This cover closes the underside of an RC car servo and keeps mud and spray off the circuit board. Sizes in mm; z = 0 is the underside, x = 0 mid-length.
1. Case above: foot 66.2 × 30.6 at z 1.3; opening 64.2 × 28.2, corners R 3.1, up to z 4.9, where the four screw posts bear. The servo tilts lead first into a 67 × 31 tray.
2. Seal: a soft ring of 1.2 cord between cover and opening, z 3.4 to 4.9.
3. Screws: four of 2.5 on 58 × 22, heads 4.8 × 2.1, none below z 0, each with a 0.6 cord ring.
4. Board: 59.8 × 23.8 × 1.2, notched to R 4.2 round each screw, underside z 2.9, pushed up by 2 mm foam squeezed to 1.4. Solder tabs reach z 2.3.
5. Lead: the end wall has a notch, 7.6 wide at its top, at -x. A rubber grommet fills it above z 4.9; its 0.8 thick foot hangs to z 3.4, inner face x -32.1, and needs backing against the ring.
6. -10 to 60 °C, fuel and oil; 20,000 a year.

The foam fixes the floor: 2.9 less 1.4 puts its top at z 1.5, so it is 1.5 mm thick. A floor that thin would bow between screws 58 mm apart if it had to press a face seal. The ring therefore bears outward. It is stretched round a lip of 62.4 × 26.4, and the 0.9 mm gap squeezes it by 25% whatever the screws do.

Below the ring a 64.0 × 28.0 spigot centres the cover with 0.1 mm a side.

Each screw head sits flush in a 5.1 mm counterbore, 2.1 deep. A 4 mm recess, 0.48 deep, holds its ring while the head bears on plastic round it.

At the lead end a tongue fills the notch below the grommet and rises behind the grommet's foot, so the ring cannot push the foot outward.

Moulded in PA6-GF30, the cover parts at the top of its rim.

CAD program (build123d, mm):

```python
"""Bottom cover."""

import math
from build123d import *

WIDTH = 30
CORNER = 2.3
MIDDLE_L = 65.6  # at the seam; its draft brings the foot to 66.2, which tilts lead first into a 67 x 31 tray
DRAFT = 0.5
RIM_Z = 1.2
SEAM_Z = 36
RIM_R = 0.6
FLOOR = 1.5
ROOT_R = 0.4
LEAD_IN = 0.3
PLAY = 0.1
LIP_R = 1.5
COVER_CORD_GAP = 0.9
COVER_SEAL_Z = 3.4
COVER_Z = 4.9
REBATE, REBATE_R, COVER_LIP_T = (64.2, 28.2), 3.1, 1
SCREW_PITCH = (58, 22)
SCREW_SEAT_Z = 2.1
SCREW_POCKET = 5.1
SCREW_CLOSE = 2.7
SCREW_CORD_GAP = 0.48
SCREW_GROOVE_D = 4
COVER_POST_R = 3.8
NOTCH_W = 7.6
GROMMET_FOOT = 0.8
LOW = (Align.CENTER, Align.CENTER, Align.MIN)
SIDES = (-1, 1)


def lean(height, angle=DRAFT):
    return height * math.tan(math.radians(angle))


def level(z):
    return Plane.XY.offset(z)


def hanging(z):
    return Plane((0, 0, z), x_dir=(1, 0, 0), z_dir=(0, 0, -1))


def corners(pitch):
    return [(i * pitch[0] / 2, j * pitch[1] / 2) for i in SIDES for j in SIDES]


def grown(size, by):
    return tuple(s + 2 * by for s in size)


def slab(size, radius, z0, z1, at=(0, 0), taper=DRAFT, edge=0):
    """A rounded block, full size at z0, that narrows toward z1; edge rounds its far rim."""
    up = z1 > z0
    base = level(z0) if up else hanging(z0)
    with BuildPart(mode=Mode.PRIVATE) as block:
        with BuildSketch(base):
            with Locations((at[0], at[1] if up else -at[1])):
                RectangleRounded(*size, radius) if radius else Rectangle(*size)
        extrude(amount=abs(z1 - z0))
        if taper:
            draft(block.faces().filter_by(Axis.Z, reverse=True), base, taper)
        if edge:
            fillet(block.edges().group_by(Axis.Z)[-1 if up else 0], edge)
    return block.part


def corner_posts(radius, z0, z1):
    """Four drafted blocks that fill the corners round the case screws and reach radius beyond them at z0."""
    return [slab((3 * radius, 3 * radius), radius, z0, z1, at=[v + math.copysign(radius / 2, v) for v in screw]) for screw in corners(SCREW_PITCH)]


def middle_size(z):
    """Outside length and width of the middle case at height z."""
    return grown((MIDDLE_L, WIDTH), lean(SEAM_Z - z))


def well(size, rim_z, floor_z, post_r):
    """The hollow inside a lip, between the four screw posts."""
    with BuildPart(mode=Mode.PRIVATE) as room:
        add(slab(size, LIP_R, rim_z, floor_z))
        add(corner_posts(post_r, floor_z, rim_z), mode=Mode.SUBTRACT)
        fillet(room.edges().group_by(Axis.Z)[0], ROOT_R)
    return room.part


COVER_LIP, COVER_LIP_R = grown(REBATE, -COVER_CORD_GAP), REBATE_R - COVER_CORD_GAP
TONGUE_X = -REBATE[0] / 2 - 2 * GROMMET_FOOT

with BuildPart() as cover:
    add(slab(middle_size(0), CORNER + lean(SEAM_Z), RIM_Z, 0, edge=RIM_R))
    # spigot, and the lip that the seal is stretched round
    with BuildSketch(level(RIM_Z)):
        RectangleRounded(*grown(REBATE, -PLAY), REBATE_R - PLAY)
    extrude(amount=COVER_SEAL_Z - RIM_Z)
    chamfer(cover.edges().group_by(Axis.Z)[-1], LEAD_IN / 2)
    with BuildSketch(level(COVER_SEAL_Z)):
        RectangleRounded(*COVER_LIP, COVER_LIP_R)
    extrude(amount=COVER_Z - COVER_SEAL_Z)
    add(well(grown(COVER_LIP, -COVER_LIP_T), COVER_Z, FLOOR, COVER_POST_R), mode=Mode.SUBTRACT)
    # a tongue closes the notch under the grommet, and rises to back the grommet's foot against the seal
    tongue_l = -COVER_LIP[0] / 2 - TONGUE_X
    for z in (0, COVER_SEAL_Z):
        add(slab((tongue_l, NOTCH_W), 0, RIM_Z, z, at=(TONGUE_X + tongue_l / 2, 0), taper=0))
    add(slab((GROMMET_FOOT, NOTCH_W), 0, COVER_SEAL_Z, COVER_Z, at=(TONGUE_X + GROMMET_FOOT / 2, 0)))
    # counterbores for the case screws, each with a recess for a seal under the head
    with GridLocations(*SCREW_PITCH, 2, 2):
        for d, depth in ((SCREW_POCKET, SCREW_SEAT_Z), (SCREW_GROOVE_D, SCREW_SEAT_Z + SCREW_CORD_GAP), (SCREW_CLOSE, COVER_Z)):
            Cylinder(d / 2, depth, align=LOW, mode=Mode.SUBTRACT)

result = cover.part
```
